Design the gear that a servo motor drives in a robot's elbow. We need 200 a year.

- Datum is the motor's mounting face. The shaft is 14 mm in diameter, with a 5 mm key, and ends 28 mm from that face. Round the shaft, a 70 mm centring boss stands 3 mm out of the face.
- The driven gear has 72 teeth of module 1.5, lies between 16 and 28 mm from the face, and turns on a fixed axis 70.5 mm away.
- Motor and gear go in together through a round hole of 38 mm. The hole's floor is 30 mm from the face.
- Torque peaks at 5.3 N m, at up to 3,400 rpm and with frequent reversals, in grease.
- The motor's small bearings must not take a pressing force at assembly, and a fitter must be able to change the motor with hand tools.
- Gear flanks can't be ground in our shop.

The centre distance fixes the tooth count: 2 × 70.5 / 1.5 - 72 = 22 teeth. Their 36 mm tip diameter passes the 38 mm hole.

The teeth are 13 mm wide, 1 mm more than the mating gear on the motor's side, and end flush with the shaft. Behind them is a 10 mm hub of 26 mm diameter. At 5.3 N m the tooth force is 5.3 / 0.0165 = 321 N, which is light for 42CrMo4 with induction-hardened teeth.

The bore is 14.02 mm, so the gear slides on by hand. The key takes the torque, and an M4 set screw in the hub bears on the key to hold the gear in place. The gear is turned, hobbed, broached and hardened, and the bore is ground last. With unground flanks on fixed centres, each tooth is cut 0.08 mm thin so that the pair never binds.

CAD program (build123d, mm):

```python
"""Elbow pinion. The motor's face is on z = 8, with its shaft toward +z; sizes named X are places along z."""

import math
from collections import namedtuple
from build123d import *

STOCK = 3  # machining allowance on castings
LEAD = 0.5  # lead-in chamfer
SLIP = 0.02  # play of a hub or ring that a screw or retaining compound holds
BACKLASH = 0.08  # taken off a gear tooth on fixed centres
PITCH = {3: 0.5, 4: 0.7, 5: 0.8, 6: 1, 8: 1.25, 10: 1.5, 12: 1.75, 16: 2}
Motor = namedtuple("Motor", "side long flange pilot circle screw shaft reach key rotor stack brake resolver")
ELBOW_MOTOR = Motor(80, 125, 10, 70, 90, 5, 14, 28, 5, 42, (17, 69), (76, 96), (107, 118))
REGISTER = 3  # height of the centring boss on the motor's face; the pinion's hub begins 2 mm past it
HUB_SCREW = (4, 4)
ELBOW_MOTOR_FACE = 8
MODULE = 1.5
ELBOW_PINION_TEETH = 22
CENTRE_GEAR_X = (24, 36)
PINION_HUB, PINION_SCREW_X = 26, 18  # the pinion slides on by hand, which spares the motor's bearings; a set screw with thread lock bears on the key


def point(axis, level, u=0, v=0):
    return Vector({"X": (level, u, v), "Y": (u, level, v), "Z": (u, v, level)}[axis[-1]])


def sign(way):
    return -1 if way[0] == "-" else 1


def toward(way):
    return point(way, sign(way))


def seat(way, level, at=(0, 0), turn=0):
    """The place of a part whose own z points that way; its own x lies along u, turned toward v."""
    return Location(Plane(point(way, level, *at), x_dir=point(way, 0, *polar(1, turn)), z_dir=toward(way)))


def polar(radius, angle, about=(0, 0)):
    return about[0] + radius * math.cos(math.radians(angle)), about[1] + radius * math.sin(math.radians(angle))


def both(value):
    return -value, value


def outline(corners):
    turning = sum(a[0] * b[1] - a[1] * b[0] for a, b in zip(corners, corners[1:] + corners[:1]))
    with BuildSketch() as sketch:
        Polygon(*[c[:2] for c in corners[::1 if turning > 0 else -1]], align=None)
        for u, v, radius in (c for c in corners if len(c) > 2 and c[2]):
            fillet(sketch.vertices().sort_by_distance((u, v, 0))[0], radius)
    return sketch.sketch


def oblong(us, vs, radius=0):
    return outline([(us[0], vs[0], radius), (us[1], vs[0], radius), (us[1], vs[1], radius), (us[0], vs[1], radius)])


def discs(diameter, spots=((0, 0),)):
    with BuildSketch() as sketch:
        with Locations(*spots):
            Circle(diameter / 2)
    return sketch.sketch


def slab(axis, start, end, sketch, draft=0, edge=0, mode=Mode.ADD):
    """Extrudes a sketch along an axis, with draft, and rounds the far edge."""
    way = point(axis, end - start)
    plane = {"X": Plane.YZ.offset(start), "Y": Plane.XZ.offset(-start), "Z": Plane.XY.offset(start)}[axis]
    solids = []
    for face in (plane * sketch).faces():
        face = face if face.normal_at().dot(way) > 0 else -face
        solid = Solid.extrude(face, way)
        if draft:
            sides = [f for f in solid.faces() if abs(f.normal_at().dot(way.normalized())) < 0.01]
            solid = solid.draft(sides, Plane(plane.origin, z_dir=way), draft)
        if edge:
            solid = solid.fillet(edge, solid.faces().sort_by(Axis((0, 0, 0), way))[-1].edges())
        solids.append(solid)
    add(solids, mode=mode)


def block(xs, ys, zs, mode=Mode.ADD):
    slab("Z", *zs, oblong(xs, ys), mode=mode)


def spun(corners, axis="Z", at=(0, 0), mode=Mode.ADD):
    """Revolves an outline of (radius, place along the axis)."""
    solid = Solid.revolve((Plane.XZ * outline(corners)).face(), 360, Axis.Z)
    add(seat("+" + axis, 0, at) * solid, mode=mode)


def contour(steps, inside=False, lead=LEAD, mouths=(0, 0)):
    """The (radius, z) corners of a stepped shaft or bore, with a chamfer on each edge that stands out, or a radius at a mouth. A gap between two steps is a cone."""
    out, corners = -1 if inside else 1, []
    for k, (diameter, start, end) in enumerate(steps):
        r = diameter / 2
        proud = [lead and start != end and (not 0 <= n < len(steps) or out * (diameter - steps[n][0]) > 3 * lead and z in steps[n][1:]) for n, z in ((k - 1, start), (k + 1, end))]
        corners += [(r - out * lead, start), (r, start + lead)] if proud[0] else [(r, start)]
        corners += [(r, end - lead), (r - out * lead, end)] if proud[1] else [(r, end)]
    if mouths[0]:
        corners[:2] = [(steps[0][0] / 2, steps[0][1], mouths[0])]
    if mouths[1]:
        corners[-2:] = [(steps[-1][0] / 2, steps[-1][2], mouths[1])]
    return list(dict.fromkeys(corners))


def turned(outside, inside=(), lead=LEAD, mode=Mode.ADD, mouths=(0, 0)):
    bore = contour(inside, True, lead, mouths) if inside else [(0, outside[0][1]), (0, outside[-1][2])]
    spun(contour(outside, False, lead) + bore[::-1], mode=mode)


Cut = namedtuple("Cut", "kind way level spots size depth through", defaults=((), 0, 0, False))


def tapped(way, level, spots, size, depth, through=False):
    return [Cut("tap", way, level, spots, size, depth, through)]


def cut_solids(cut):
    """What a feature takes away."""
    kind, way, level, spots, size, depth, through = cut
    with BuildPart() as part:
        if kind == "face":
            slab(way[1], level, level + sign(way) * 10 * STOCK, oblong(both(3000), both(3000)))
        elif isinstance(size, tuple):
            for u, v in spots:
                slab(way[1], level, level - sign(way) * depth, oblong((u - size[0] / 2, u + size[0] / 2), (v - size[1] / 2, v + size[1] / 2), size[2]))
        else:
            r = size / 2
            mouth = [(r + LEAD, 0), (r, -LEAD)] if kind in ("bore", "ream") else [(r, 0)]
            core, more = (r - PITCH[size] / 2, 2 * PITCH[size]) if kind == "tap" else (r - 0.1, 1)
            floor = [(0, -depth - r * math.tan(math.radians(31)) * (kind == "drill" and not through))]
            if kind in ("tap", "ream") and not through:
                floor = [(core, -depth), (core, -depth - more), (0, -depth - more - core * math.tan(math.radians(20)))]
            hole = Solid.revolve((Plane.XZ * outline([(0, 0), *mouth, (r, -depth), *floor])).face(), 360, Axis.Z)
            return [seat(way, level, spot) * hole for spot in spots]
    return part.solids()


def machine(cuts):
    for cut in cuts:
        add(cut_solids(cut), mode=Mode.SUBTRACT)


Turning = namedtuple("Turning", "outside inside cuts mouths", defaults=((), (), (0, 0)))


def turning(sizes):
    """A turned piece about z, with its holes."""
    with BuildPart() as part:
        turned(sizes.outside, sizes.inside, mouths=sizes.mouths)
        machine(sizes.cuts)
    return part.part


def gear_outline(module, teeth, shift, backlash):
    """Involute teeth of 20 degrees, with a tooth on +u; the blank gives their tips."""
    pitch, pressure = module * teeth / 2, math.radians(20)
    base, tip, root = pitch * math.cos(pressure), pitch + module * (1.05 + shift), pitch - module * (1.25 - shift)
    involute = lambda angle: math.tan(angle) - angle
    thick = module * (math.pi / 2 + 2 * shift * math.tan(pressure)) - backlash
    half = lambda r: math.degrees(thick / (2 * pitch) + involute(pressure) - involute(math.acos(min(base / r, 1))))
    radii = [max(base, root) + (tip - max(base, root)) * f for f in (0, 0.15, 0.4, 0.7, 1)]
    edges = []
    for middle in (360 * k / teeth for k in range(teeth)):
        flanks = [[polar(r, middle + side * half(r)) for r in radii] for side in both(1)]
        feet = [polar(root, middle + side * half(root)) for side in both(1)]
        edges += [Edge.make_spline([Vector(p) for p in flank]) for flank in flanks]
        edges += [Edge.make_line(foot, flank[0]) for foot, flank in zip(feet, flanks) if root < base]
        edges += [Edge.make_line(flanks[0][-1], flanks[1][-1]), Edge.make_line(feet[1], polar(root, middle + 360 / teeth - half(root)))]
    return Face(Wire(edges))


Gear = namedtuple("Gear", "blank module teeth shift span keyway backlash", defaults=(None, BACKLASH))


def tip_diameter(module, teeth, shift=0):
    return module * (teeth + 2 + 2 * shift)


def keyway_top(shaft, key):
    return shaft / 2 + key / 2 - 0.2


PINION_X = (ELBOW_MOTOR_FACE + REGISTER + 2, CENTRE_GEAR_X[0] - 1, CENTRE_GEAR_X[1])
ELBOW_PINION = Gear(Turning([(PINION_HUB, *PINION_X[:2]), (tip_diameter(MODULE, ELBOW_PINION_TEETH), *PINION_X[1:])], [(ELBOW_MOTOR.shaft + SLIP, *PINION_X[::2])],
                            tapped("+X", PINION_HUB / 2, [(0, PINION_SCREW_X)], HUB_SCREW[0], (PINION_HUB - ELBOW_MOTOR.shaft) / 2, True)),
                    MODULE, ELBOW_PINION_TEETH, 0, PINION_X[1:], (ELBOW_MOTOR.shaft, ELBOW_MOTOR.key))
gear = ELBOW_PINION

with BuildPart() as part:
    add(turning(gear.blank))
    gaps = discs(tip_diameter(gear.module, gear.teeth, gear.shift) + 4) - gear_outline(gear.module, gear.teeth, gear.shift, gear.backlash)
    slab("Z", *gear.span, gaps, mode=Mode.SUBTRACT)
    if gear.keyway:
        block((0, keyway_top(*gear.keyway)), both(gear.keyway[1] / 2), (gear.blank.outside[0][1], gear.blank.outside[-1][2]), Mode.SUBTRACT)

result = part.part
```
